The lug wanted here joins a furnace door's swing frame to its hinge pin. There are two on each frame, one above the other, so 30 a year.

Datum is the pin's axis, with the door shut. The frame's upright, a 60 mm square tube with 8 mm corner radii, has its side face 75 to the left; its centreline lies 48 in front. A flanged bush, 26 outside and 12 long beyond its flange, is pressed in from below and runs on the pin. A 6 mm rib will stand on the lug's top, 30 to 36 in front of the axis, from the upright to 11 past the axis.

The lug is also the door's stop. At about 190° it must meet the corner of the front plate, which lies 25 right of the axis and 62 behind it.

One lug may have to carry door and frame alone: 1,720 N. Each also sees 1,250 N sideways from the pin, toward the upright or away from it.

Bearing, bracket and stop are all outlines in one plane, so one laser-cut plate of S235 covers them. It is 12 thick, which matches the bush's length beyond its flange.

The root is 44 wide, exactly the flat of the 60 tube between its rounded corners. With the whole weight on one lug, the root sees 1,720 × 75/1,056 = 122 N/mm² before the rib helps. The sideways pull adds 1,250 × 48/3,872 = 15. The pin also lies 48 behind the root's middle, so the weight twists the root: 1,720 × 48/1,755 = 47 in shear. Even if all three peaked at one point, they would come to √(137² + 3 × 47²) = 159, against a yield of 235.

The front edge is the stop. It runs straight from the upright to a nose 40 in front of the axis, and passes the axis at 41. Turned through 190°, it lands on the plate's corner.

Round the pin the back corner is an arc of 25 radius, which leaves 12 of metal round the bush. The 26 bore has a lead-in below, where the bush enters. Both lugs are bored in line on the welded frame, as welding would pull finished bores out of line.

CAD program (build123d, mm):

```python
"""Frame lug."""

from functools import cache
from build123d import *

X = Vector(1, 0, 0)
Z = Vector(0, 0, 1)
CUT = Mode.SUBTRACT
UP = (Align.CENTER, Align.CENTER, Align.MIN)
ARM = 60
ARM_Y = -110
UPRIGHT_X = 550
FRAME_LUG_ROOT = 44
FRAME_LUG_FRONT = 40
FRAME_LUG_BEVEL = (14, 18)
FRAME_LUG_HEEL = 30
HINGE_X = 655
HINGE_Y = -62
HINGE_T = 12
KNUCKLE = 25
BUSH_SEAT = 26
FRAME_LUG_EDGE = [(UPRIGHT_X + ARM / 2 - HINGE_X, ARM_Y - HINGE_Y - FRAME_LUG_ROOT / 2), (KNUCKLE - FRAME_LUG_BEVEL[0], -FRAME_LUG_FRONT)]  # the front one


def place(origin, z=Z, x=None):
    """A frame at origin with its z and x axes along the given ways."""
    z = Vector(z)
    return Location(Plane(origin, x_dir=x if x is not None else Z.cross(z) if abs(z.normalized().Z) < 0.999 else X, z_dir=z))


def disc(d, z0, z1, at=(0, 0), mode=Mode.ADD):
    with Locations((*at, z0)):
        Cylinder(d / 2, z1 - z0, align=UP, mode=mode)


def seat(d, z0, z1, at=(0, 0), lead_in=0.5):
    """A reamed, bored or tapped hole right through, with a lead-in at z1."""
    disc(d, min(z0, z1), max(z0, z1), at, CUT)
    with Locations(place((*at, z1), Z * (z0 - z1))):
        Cone(d / 2 + lead_in, d / 2, lead_in, align=UP, mode=CUT)


def plate(corners, t, plane=Plane.XY, mode=Mode.ADD):
    """A flat outline of (x, y) or (x, y, corner radius), t thick."""
    with BuildSketch(plane) as outline:
        Polygon(*[c[:2] for c in corners], align=None)
        for x, y, r in (c for c in corners if len(c) == 3):
            fillet(outline.vertices().sort_by_distance((x, y, 0))[0], r)
    extrude(outline.sketch, amount=t, dir=plane.z_dir, mode=mode)


@cache
def make_frame_lug():
    root, nose = FRAME_LUG_EDGE
    with BuildPart() as lug:
        plate([root, (*nose, 6), (KNUCKLE, FRAME_LUG_BEVEL[1] - FRAME_LUG_FRONT, 6),
               (KNUCKLE, KNUCKLE, KNUCKLE), (-FRAME_LUG_HEEL, KNUCKLE, 20), (root[0], root[1] + FRAME_LUG_ROOT)], HINGE_T)
        seat(BUSH_SEAT, HINGE_T, 0)  # H7 for the bush
    return lug.part


result = make_frame_lug()
```
